Behind the thumb's knuckle, a 0.8 mm measuring cord has to change direction on its way to a sensor on the back of the hand. It arrives along the crown of a curved plate, 31 mm long with a 14.3 mm outer radius, and must leave on a line 40 degrees away. Taking the plate's front edge as datum, the two lines cross 14.7 mm behind it, in a plane laid over 80 degrees from upright. Past the guide, the cord's run to the sensor's eyelet stands 19 degrees off the leaving line. The part should keep the cord enclosed through the turn and stay within the plate's length. A 4 mm round rest can support it 23 mm behind the datum. The cord slides about 25 mm per closing, at 2 N in use and 20 N when snagged. Yearly need: one.

A cord turned 40 degrees over an open edge could jump off when slack, so it runs inside a tube with a single bend. The stock is 304 stainless, 2.5 mm outside with a 1.3 mm bore, which leaves the 0.8 mm cord 0.5 mm of play.

The centreline is 6 mm straight, a 40 degree bend at 24 mm radius, then 5 mm straight. The tangent length is 24 × tan 20° = 8.7 mm, which puts the crossing of the two lines at the required 14.7 mm. The radius is nearly ten times the tube's diameter, so the tube bends without flattening much. Friction depends on the angle rather than the radius: at a coefficient of 0.1 the turn adds about 7 per cent to the pull.

The straight ends hold the cord to the two lines. Its run to the eyelet stands 19 degrees off the rear one, so it bears on that mouth's rounded lip, which adds about 3 per cent more to the pull. The centreline reaches 25.3 mm back and the rim of the slanted end 26.1 mm, inside the 31 mm plate. Both mouths have a polished 0.5 mm radius.

The model, in CadQuery:

```python
"""Saddle guide.

x = 0 is the plate's front edge, and x runs back along the crown; z = 0 is the tube's axis.
The bend is drawn in an upright plane, and is laid over 80 degrees when the tube is fitted.
"""

import math

import cadquery as cq

GUIDE_D, GUIDE_WALL = 2.5, 0.6
GUIDE_BORE = GUIDE_D - 2 * GUIDE_WALL
GUIDE_LIP = 0.5  # the radius of both mouths, polished
SADDLE_GUIDE = (6, 40, 24, 5)  # straight, bend angle, bend radius, straight


def saddle_path():
    first, angle, radius, last = SADDLE_GUIDE
    a = math.radians(angle)
    return (
        cq.Workplane("XZ")
        .lineTo(first, 0)
        .tangentArcPoint((radius * math.sin(a), radius * (1 - math.cos(a))))
        .polarLine(last, angle)
    )


path = saddle_path()

result = (
    cq.Workplane("YZ")
    .circle(GUIDE_D / 2)
    .circle(GUIDE_BORE / 2)
    .sweep(path)
    .faces("%PLANE")
    .edges(cq.selectors.RadiusNthSelector(0))
    .fillet(GUIDE_LIP)
)
```
